At its upper end a half-round ladder rail needs a metal wall round its curved side, to protect the wood and carry an end plate.

Measure from the end of the wood at the rail's flat face. The wood has 39 mm radius, and its end rises outward from that face at 10°. The leather cover, 40 mm radius outside, stops 45.2 mm below the datum. The end plate is a brass half disc of 40.5 mm radius that lies on the slope, its centre 0.35 mm up it from the flat face, and is soldered to this wall. A pocket in the flat face, 25 mm wide, comes to within 41.7 mm of the datum.

Nothing may cover the flat face, since another rail closes on it. The tip also serves as a foot, so expect scuffs. We make 200 a year, without press dies.

A half cup open on its flat side can't be spun, and a die is ruled out, so the wall is a strip: laser-cut from 1.2 mm brass C260 and rolled to a half circle. The same alloy family as the plate solders and polishes alike.

Its inside radius is 39.2 mm, a 0.2 mm glue line over the wood. Outside it is 40.4 mm, a little above the leather. At the sides that is just within the plate's edge. At the crown the slope stretches it to 40.4 / cos 10° = 41.02 mm, and the plate reaches only 40.85 mm, so file the wall's 0.17 mm flush there after soldering. The lower edge is square and meets the leather. The upper edge follows the 10° slope, so the band is 45 mm tall at the flat face and 52 mm at the crown; cut flat, that edge is a shallow wave.

Three 1.7 mm pin holes sit 6 mm above the lower edge, one near each side and one at the crown. That puts them past the end of the pocket, in solid wood.

The part in CadQuery (millimetres):

```python
"""Tip band. The flat face is on x = 0 and z runs up from the pole's far end; the wood's end at the flat face, the brief's datum, is at z = TIP_Z, 1695.2."""

from math import acos, cos, degrees, radians, sin
import cadquery as cq

POLE_R = 40
LEATHER = 1
WOOD_R = POLE_R - LEATHER
SLOPE = 10  # of the wood's end
RUNGS = 5
RUNG_PITCH = 283
FIRST_RUNG = 284
CAP_TO_CAP = 2 * FIRST_RUNG + (RUNGS - 1) * RUNG_PITCH
CAP_T = 1.2
BAND_IN_R = WOOD_R + 0.2  # a glue line
BAND_R = BAND_IN_R + CAP_T
HALF_CAP_H = 50
PLATE_T = 2
LEAN = 15  # of the ladder in use, from upright
TIP_LEAN = degrees(acos(cos(radians(LEAN)) * cos(radians(SLOPE))))  # of a tip's end from the floor
SOLE_RIM = 3.5
ROUND_SOLE_R = 37
ROUND_STANCE = SOLE_RIM * cos(radians(LEAN)) + ROUND_SOLE_R * sin(radians(LEAN))  # of the ladder's other foot, a round one: from the floor to its brass end's centre, in use
TIP_STANCE = SOLE_RIM * cos(radians(TIP_LEAN)) + POLE_R * sin(radians(TIP_LEAN))
TIP_SHORT = (TIP_STANCE - ROUND_STANCE) / cos(radians(LEAN))  # at the flat face, so that both feet bear with the rungs level
TIP_DROP = POLE_R * sin(radians(SLOPE))
TIP_Z = CAP_TO_CAP - TIP_SHORT - PLATE_T / cos(radians(SLOPE))  # the wood's end at the flat face
BAND_Z = CAP_TO_CAP - HALF_CAP_H
PIN_HOLE_D = 1.7
BAND_PIN_Z = BAND_Z + 6
BAND_PIN_ANGLES = [9, 90, 171]


def on_round(angle, z, radius=POLE_R):
    """A place on the pole, at an angle from the front seam; its z axis points outward, its y axis up."""
    s, c = sin(radians(angle)), cos(radians(angle))
    return cq.Plane(origin=(radius * s, -radius * c, z), xDir=(c, s, 0), normal=(s, -c, 0))


def sloped(z, angle):
    """The plane of an end that leaves the flat face at z and rises outward at the angle."""
    s, c = sin(radians(angle)), cos(radians(angle))
    return cq.Plane(origin=(0, 0, z), xDir=(c, 0, s), normal=(-s, 0, c))


band = (
    cq.Workplane("XY", origin=(0, 0, BAND_Z))
    .moveTo(0, -BAND_R)
    .threePointArc((BAND_R, 0), (0, BAND_R))
    .lineTo(0, BAND_IN_R)
    .threePointArc((BAND_IN_R, 0), (0, -BAND_IN_R))
    .close()
    .extrude(CAP_TO_CAP + TIP_DROP - BAND_Z)
)
band = band.cut(
    cq.Workplane(sloped(TIP_Z, SLOPE)).rect(4 * BAND_R, 4 * BAND_R).extrude(HALF_CAP_H)
)
for a in BAND_PIN_ANGLES:
    band = band.cut(
        cq.Workplane(on_round(a, BAND_PIN_Z, BAND_R)).circle(PIN_HOLE_D / 2).extrude(-2 * CAP_T)
    )

result = band
```
